A sensor head spins at 3,000 rpm on top of a drone's hollow mast. This is the fixed part under it, which carries the motor's stator and the head's two bearings. Heights are from the mast's foot.

The mast closes round it in two halves. Four ribs have grooves 23.1 mm across, from 21.04 to 22.96 mm high. A key, 1.8 mm wide, points inward at the front, to 10.3 mm from the axis. Three 0.6 mm motor leads rise at the back, 10 to 11 mm from the axis.

The bearings are 4 × 9 × 4 mm. The stator has an 11.02 mm bore and stands from 29.4 to 32.8 mm. A 0.5 mm shim and then the rotor's flange, at 34.5 mm, lie above.

The head weighs about 50 g, centred at 53 mm; allow 1.5 N sideways there. Motor torque is 0.02 N m at peak. The head must not rock. 20,000 a year.

Rocking would spoil every reading, so both bearings go into one piece turned from aluminium bar.

The flange is 23 mm across and 2 mm thick, 0.08 mm more than the grooves. The plastic ribs therefore grip it as the mast closes, with no screws. Two 3 mm notches cut 3.5 mm into its rim. One takes the key, which holds the motor's torque, and the other passes the leads.

A 13 mm shoulder ends at 29.4 mm and sets the stator's height. Above it the tube is 10.97 mm, with 0.05 mm left for adhesive. The tube stops at 34 mm, level with the upper bearing, so the shim can bear on that bearing.

The bearings sit at the two ends, 9 mm between centres. With 1.5 N at the head the upper one sees 1.5 × 30 / 9 = 5 N. The seats are 8.99 mm for a light press, with a 7.6 mm bore between them as their stop.

CAD program (OpenSCAD, mm):

```openscad
// Scanner hub. Carries the stator and the spindle's bearings.

$fn = 96;

STATOR_SHOULDER_D = 13;
TUBE_D = 11;
BEARING_W = 4;
SEAT_D = 8.99;
TUBE_BORE = 7.6;
HUB_FLANGE_D = 23;
HUB_FLANGE_Z = 21;
HUB_FLANGE_T = 2;
HUB_TUBE_TOP = 34;
HUB_KEY_W = 3;
SCAN_STATOR_Z = 29.4;

EDGE = 0.3;  // lead-in on turned edges
eps = 0.01;

// The inside of a tube with a 684 bearing at each end, from the top down.
function bearing_tube(z0, low_seat, top) =
    let (r = SEAT_D / 2, bore = TUBE_BORE / 2, upper = top - BEARING_W)
    [
        [r + EDGE, top], [r, top - EDGE], [r, upper], [bore, upper],
        [bore, low_seat], [r, low_seat], [r, z0 + EDGE], [r + EDGE, z0]
    ];

module slot(length, width) {
    hull()
        for (x = [-length / 2, length / 2])
            translate([x, 0]) circle(d = width);
}

r = HUB_FLANGE_D / 2;
tube = TUBE_D / 2 - 0.015;
z0 = HUB_FLANGE_Z;
top = HUB_FLANGE_Z + HUB_FLANGE_T;

difference() {
    rotate_extrude()
        polygon(concat(
            [
                [r - EDGE, z0], [r, z0 + EDGE], [r, top - EDGE], [r - EDGE, top],
                [STATOR_SHOULDER_D / 2, top], [STATOR_SHOULDER_D / 2, SCAN_STATOR_Z],
                [tube, SCAN_STATOR_Z], [tube, HUB_TUBE_TOP - EDGE], [tube - EDGE, HUB_TUBE_TOP]
            ],
            bearing_tube(z0, z0 + BEARING_W, HUB_TUBE_TOP)
        ));

    // one notch for the key, one for the leads
    for (a = [90, 270])
        rotate([0, 0, a])
            translate([r, 0, z0 - eps])
                linear_extrude(HUB_FLANGE_T + 2 * eps)
                    slot(4, HUB_KEY_W);
}
```
